Design the body of a robot fingertip, which gives the finger its shape and carries a touch sensor; 600 are needed a year. It goes onto a metal stem, 7 mm wide, that reaches from y -3 to 4 and from z 5.5 to 18 mm, measured from the joint below it (y toward the back, z toward the tip), with an M2 cross hole at z 7.5. The stem's foot is a hub round the joint, 4.2 mm in radius and 10.7 mm wide, on which the sensor's lead winds. The sensor is 10 x 10 x 1 mm, faces the palm under a silicone pad at least 1.7 mm thick, and has a 0.6 mm lead that must bend at no less than 4.5 mm radius on its way to the joint. Beside the joint stand the lower segment's ears, 3.6 mm in radius and 11.6 mm apart, past which the tip folds by 90°; the segment's back has a slot behind the joint, 7.2 mm wide and down to z -8.9 mm; neighbouring fingers are 22.4 mm apart, and a 30 N grip acts on the pad 33 mm above the joint.

A rounded fingertip with a curved duct inside it can't be milled sensibly, and moulding would need a tool with cores. I print it from PA12 powder and paint it.

The stem's pocket has 0.15 mm in front for epoxy, 0.2 mm at the sides and almost nothing behind. One M2 screw from the back draws the shell home. The grip then bears on the stem's full 12.5 mm, at about 5 MPa.

On the palm side the body is cut away along a sloping plane for the silicone pad. A block 4.5 mm high lifts the sensor toward the surface, so touch isn't lost in deep rubber. The lead runs through a 2 mm duct with 4.5 mm bends. Its lower end lies 5.4 mm to the side of the middle, which leaves about 0.7 mm of wall to the pocket at the stem's foot. At 5 mm only 0.4 mm would part them, too thin to print surely in PA12 powder.

The lower end is hollowed round the ears, and the chin is cut back so the tip can fold. A tongue 6.6 mm wide reaches down behind the joint to cover it. At 17.4 mm wide, the tip leaves 5 mm to its neighbour.

The model, in CadQuery:

```python
"""End shell. The origin is the finger's knuckle pin, one joint further down; the joint just below the tip lies at y 3, z 40."""

import math
import cadquery as cq

MID_JOINT = (3, 40)  # y, z from the knuckle pin
END_ROWS = [
    (37, -8.2, 8.2, -5.5, 14.6, 8, 7), (45, -8.3, 8.3, -6, 13.6, 8, 7), (53, -8.3, 8.3, -7.5, 11.6, 8, 8), (59, -8.2, 8.2, -9, 9.4, 9, 8),
    (62.5, -8.2, 8.2, -9.8, 8, 9, 9), (65, -8.4, 8.4, -12.4, 7, 9, 9), (70, -8.7, 8.7, -15.3, 4.5, 10, 10), (76, -8.7, 8.7, -18.3, 1.2, 10, 10),
    (81, -8.1, 8.1, -20.1, -2, 10, 10), (85, -6.8, 6.8, -20.4, -5.5, 10, 10), (88, -4.7, 4.7, -19, -9.3, 10, 10),
    (89.5, -2.5, 2.5, -17.2, -12.2, 10, 10), (90, -0.7, 0.7, -15.6, -14.2, 10, 10)]
FINGER_PAD = (-2.2, 66.7, 30, 62.5)  # the pad's seat passes through y, z and leans so far; the pad's lower end
ARRAY_SIZE = 10  # 4 x 4 touch points
ARRAY_SEAT, ARRAY_AT = 4.5, 10  # height and place of their raised seat, which leave 1.7 or more of silicone over its corners
PRINT_PLAY, BOND_LINE = 0.2, 0.15  # round a printed piece, on each side; the epoxy between a tip's shell and its stem
CLEAR = {1.6: 1.8, 2: 2.2, 2.2: 2.4, 2.5: 2.7, 3: 3.4}  # clearance holes
FINGER_SPLIT = 9
FINGER_BACK = 15
EYE = 3.6
FORK_HALF = 5.8
END_STEM = (3.5, 0, 7, 45.5, 58)
END_SCREW_Z, END_TONGUE = 47.5, (3.3, 12.4, 31.5)  # the tongue covers the back of the mid-joint: half width, inner face, lower end
TOUCH_WAY = [(0, -9.6, 70.5), (0, -2.6, 74.5), (-5.2, 2.2, 63), (-5.6, 5.4, 52), (-5.4, 6.9, 44.5)]  # the touch lead's duct through a finger's end shell, about 0.7 clear of the stem's pocket
TOUCH_LEAD = 0.6
TOUCH_BEND = 7.5 * TOUCH_LEAD
LEAD_HUB = TOUCH_BEND - TOUCH_LEAD / 2  # radius of the hub round the joint, on which the lead winds


def block(half_width, y0, y1, z0, z1):
    """A box centred on x."""
    return cq.Workplane(origin=(0, y0, z0)).box(2 * half_width, y1 - y0, z1 - z0, centered=(True, False, False))


def rounded(corners, radius):
    """Where a way through corners begins, enters and leaves each bend, and ends: (point, direction)."""
    corners = [cq.Vector(*p) for p in corners]
    ways = [(b - a).normalized() for a, b in zip(corners, corners[1:])]
    stations = [(corners[0], ways[0])]
    for corner, before, after in zip(corners[1:], ways, ways[1:]):
        reach = max(radius * math.tan(before.getAngle(after) / 2), 1)
        stations += [(corner - before * reach, before), (corner + after * reach, after)]
    return [*stations, (corners[-1], ways[-1])]


def duct(corners, d):
    """A round way for a touch lead, open at both ends."""
    (first, start), *bends, (last, end) = rounded(corners, TOUCH_BEND)
    stations = [(first - start, start), *bends, (last + end * 2, end)]
    path = [cq.Edge.makeTangentArc(p, u, q) if k % 2 else cq.Edge.makeLine(p, q)
            for k, ((p, u), (q, _)) in enumerate(zip(stations, stations[1:]))]
    return cq.Workplane(cq.Plane(origin=stations[0][0], normal=start)).circle(d / 2).sweep(cq.Wire.assembleEdges(path))


def places(steps, fractions):
    """The places at the given fractions of a run of steps: (step, fraction of that step)."""
    run = [0]
    for step in steps:
        run.append(run[-1] + step)
    found = []
    for fraction in fractions:
        s = run[-1] * fraction
        k = max(i for i, start in enumerate(run[:-1]) if start <= s)
        found.append((k, (s - run[k]) / steps[k]))
    return found


def section(z, x0, x1, y0, y1, front=99, back=99, full=2.0, count=24):
    """A smooth closed outline at height z; full is 2 for round corners and more for fuller ones."""
    x, y, fine = (x0 + x1) / 2, (y0 + y1) / 2, []
    for k in range(400):
        turn = (k + 100.5) * math.pi / 200
        c, s = math.cos(turn), math.sin(turn)
        a, b = (min(back if s > 0 else front, half) for half in (x1 - x, y1 - y))
        fine.append(cq.Vector(x + math.copysign(x1 - x - a + a * abs(c) ** (2 / full), c), y + math.copysign(y1 - y - b + b * abs(s) ** (2 / full), s), z))
    fine = [cq.Vector(x, y1, z), *fine, cq.Vector(x, y1, z)]
    steps = [(q - p).Length for p, q in zip(fine, fine[1:])]
    points = [fine[i] + (fine[i + 1] - fine[i]) * t for i, t in places(steps, [k / count for k in range(count)])]
    return cq.Wire.assembleEdges([cq.Edge.makeSpline(points, periodic=True, parameters=list(range(count + 1)))])


def row_steps(rows):
    """The distance from each row to the next."""
    return [math.hypot(b[0] - a[0], max(abs(v - u) for u, v in zip(a[1:5], b[1:5]))) for a, b in zip(rows, rows[1:])]


def row_between(rows, k, t):
    """The row at the fraction t from row k to the next, on curves that never overshoot."""
    steps = row_steps(rows)
    rates = [[(v - u) / h for u, v in zip(a, b)] for a, b, h in zip(rows, rows[1:], steps)]
    slopes = [rates[0], *([2 * p * q / (p + q) if p * q > 0 else 0 for p, q in zip(a, b)] for a, b in zip(rates, rates[1:])), rates[-1]]
    return [(1 + 2 * t) * (1 - t) ** 2 * a + t * t * (3 - 2 * t) * b + t * (1 - t) * steps[k] * ((1 - t) * p - t * q)
            for a, b, p, q in zip(rows[k], rows[k + 1], slopes[k], slopes[k + 1])]


def body(rows, sections=26, **shape):
    """A loft along z through evenly spaced sections."""
    spots = places(row_steps(rows), [k / (sections - 1) for k in range(sections)])
    return cq.Workplane(obj=cq.Solid.makeLoft([section(*row_between(rows, k, t), **shape) for k, t in spots]))


lean = math.radians(90 + FINGER_PAD[2])
FINGER_SEAT = cq.Plane(origin=(0, *FINGER_PAD[:2]), xDir=(1, 0, 0), normal=(0, -math.sin(lean), math.cos(lean)))  # z out of the seat, y toward the tip


def pad_room():
    """All that lies in front of a pad's seat and above its lower end."""
    above = cq.Workplane(origin=(0, 0, FINGER_PAD[3])).box(80, 80, 60, centered=(True, True, False))
    return cq.Workplane(FINGER_SEAT).center(0, 10).box(40, 60, 30, centered=(True, True, False)).intersect(above)


def array_seat():
    """The raised seat of a touch array."""
    size = ARRAY_SIZE + 0.4
    return (
        cq.Workplane(FINGER_SEAT)
        .center(0, ARRAY_AT)
        .rect(size, size)
        .extrude(ARRAY_SEAT)
        .edges(cq.selectors.ParallelDirSelector(FINGER_SEAT.zDir))
        .fillet(1.5)
    )


half, front, back, shoulder, top = END_STEM
(y, z), (tongue, inner, end) = MID_JOINT, END_TONGUE

flap = (
    block(tongue, inner, FINGER_BACK, end, z + 3)
    .edges("|Y")
    .fillet(1)
    .intersect(
        cq.Workplane("YZ")
        .polyline([(inner, end), (FINGER_BACK - 0.4, end), (FINGER_BACK - 0.6, z - 2), (FINGER_BACK - 1.4, z + 3), (inner, z + 3)])
        .close()
        .extrude(9, both=True)
    )
)

# The chin clears the first segment when the finger closes; the cheeks clear its ears until 5 degrees past straight.
chin = (
    cq.Workplane("YZ")
    .polyline([(-12, 30), (20, 30), (20, z + 0.5), (y, z + 0.5), (y, z - 2), (y - 5, z - 2), (-12, z + 9)])
    .close()
    .extrude(10, both=True)
)
cheeks = (
    cq.Workplane("XZ", origin=(0, 20, 0))
    .polyline([(-10, 30), (10, 30), (10, z + 1.5), (FORK_HALF - 0.2, z + 0.6), (0, z - 2.2), (0.2 - FORK_HALF, z + 0.6), (-10, z + 1.5)])
    .close()
    .extrude(32)
    .edges(cq.selectors.NearestToPointSelector((0, 4, z - 2.2)))
    .fillet(8)
)

# A round room for the eye, drawn out to a corner at the back
eye_r = EYE + 0.4
corner = (FINGER_SPLIT + 1, z - 1.5)
toward = math.atan2(corner[1] - z, corner[0] - y)
spread = math.acos(eye_r / math.hypot(corner[0] - y, corner[1] - z))
low, far, high = (
    (y + eye_r * math.cos(a), z + eye_r * math.sin(a)) for a in (toward - spread, toward + math.pi, toward + spread)
)
eye_room = cq.Workplane("YZ").moveTo(*corner).lineTo(*high).threePointArc(far, low).close().extrude(10, both=True)

screw = cq.Workplane("XZ", origin=(0, 20, END_SCREW_Z)).circle((CLEAR[2] + 0.1) / 2).extrude(20 - back)
screw_head = cq.Workplane("XZ", origin=(0, 20, END_SCREW_Z)).circle(4.3 / 2).extrude(20 - back - 2.8)

result = (
    body(END_ROWS, 36, full=2.1)
    .cut(pad_room())
    .union(array_seat())
    .cut(chin)
    .cut(cheeks)
    .cut(eye_room)
    .cut(block(FORK_HALF, y - LEAD_HUB - 0.3, back + 2.2, 30, shoulder + PRINT_PLAY))
    .union(flap)
    .cut(block(half + PRINT_PLAY, front - BOND_LINE, back + 0.05, 30, top + PRINT_PLAY))
    .cut(screw)
    .cut(screw_head)
    .cut(duct(TOUCH_WAY, 2))
)
```
